In a gait trainer, a driven lever swings the patient's thigh. A second, parallel rod keeps the post that carries the knee cuff from turning. Design that rod.

- Pivot centres: 360, equal to the lever's.
- At each end it turns on a shoulder screw, 10 in diameter and 12.2 long under the head. The drive's standard dry bush is to be used: 10 x 12 x 9 long, with a flange of 18 x 1.
- The screw's head must not clamp the bush.
- Load: the cuff is pushed with 390 N up to 122 beside the post's pivot, and the rod's line passes as little as 45 from that pivot. Push and pull alternate.
- It swings through 25 degrees, up to 60 times a minute.
- It is in sight and wiped with disinfectant.
- Yearly need: 300.

The force is 390 × 122 / 45, about 1,060 N, and it reverses, so the rod must not buckle. A flat bar of S235, 10 thick and 12 wide between its eyes, buckles at π² × 210,000 × 1,000 / 360² = 16 kN. That is 15 times the load, so mild steel is ample.

The thickness of 10 comes from the bush. Of its 9 mm, 8 go into the rod, so it ends 2 inside the far face and the screw's head can't reach it. Rod and flange make 11 of the shoulder's 12.2, which leaves 1.2 of play.

The eyes are 22 across, with 5 of steel round the 12 mm holes. There the stress is about 11 MPa. Radii of 20 lead from the eyes into the narrow shank.

The outline is laser-cut. Both holes are reamed in one jig, because their distance must match the lever's. Powder coat protects the rest.

CAD program (build123d, mm):

```python
"""Guide rod."""

import math
from functools import cache
from build123d import *

PLATE = 10
THIGH_L = 360
PIN_BUSH = 12


def turned(point, angle):
    c, s = math.cos(math.radians(angle)), math.sin(math.radians(angle))
    return point[0] * c - point[1] * s, point[0] * s + point[1] * c


def plus(a, b):
    return a[0] + b[0], a[1] + b[1]


def heading(a, b):
    return math.degrees(math.atan2(b[1] - a[1], b[0] - a[0]))


def lobed(circles):
    """An outline drawn taut round circles (x, y, r), anticlockwise; r is 0 at a corner and negative in a hollow."""
    pairs = list(zip(circles, circles[1:] + circles[:1]))
    normals = [heading(a, b) - math.degrees(math.acos((a[2] - b[2]) / math.dist(a[:2], b[:2]))) for a, b in pairs]
    rim = lambda circle, angle: plus(circle, turned((circle[2], 0), angle))
    with BuildSketch() as sketch:
        with BuildLine():
            for (a, b), enter, leave in zip(pairs, normals, normals[1:] + normals[:1]):
                Line(rim(a, enter), rim(b, enter))
                if b[2]:
                    sweep_angle = (leave - enter) % 360 if b[2] > 0 else -((enter - leave) % 360)
                    ThreePointArc(rim(b, enter), rim(b, enter + sweep_angle / 2), rim(b, leave))
        make_face()
    return sketch.sketch


@cache
def make_guide_rod():
    with BuildPart() as rod:
        extrude(lobed([(0, 0, 11), (22, -26, -20), (THIGH_L - 22, -26, -20), (THIGH_L, 0, 11), (THIGH_L - 22, 26, -20), (22, 26, -20)]), PLATE)
        with Locations((0, 0), (THIGH_L, 0)):
            Hole(PIN_BUSH / 2)
    return rod.part


result = make_guide_rod()
```
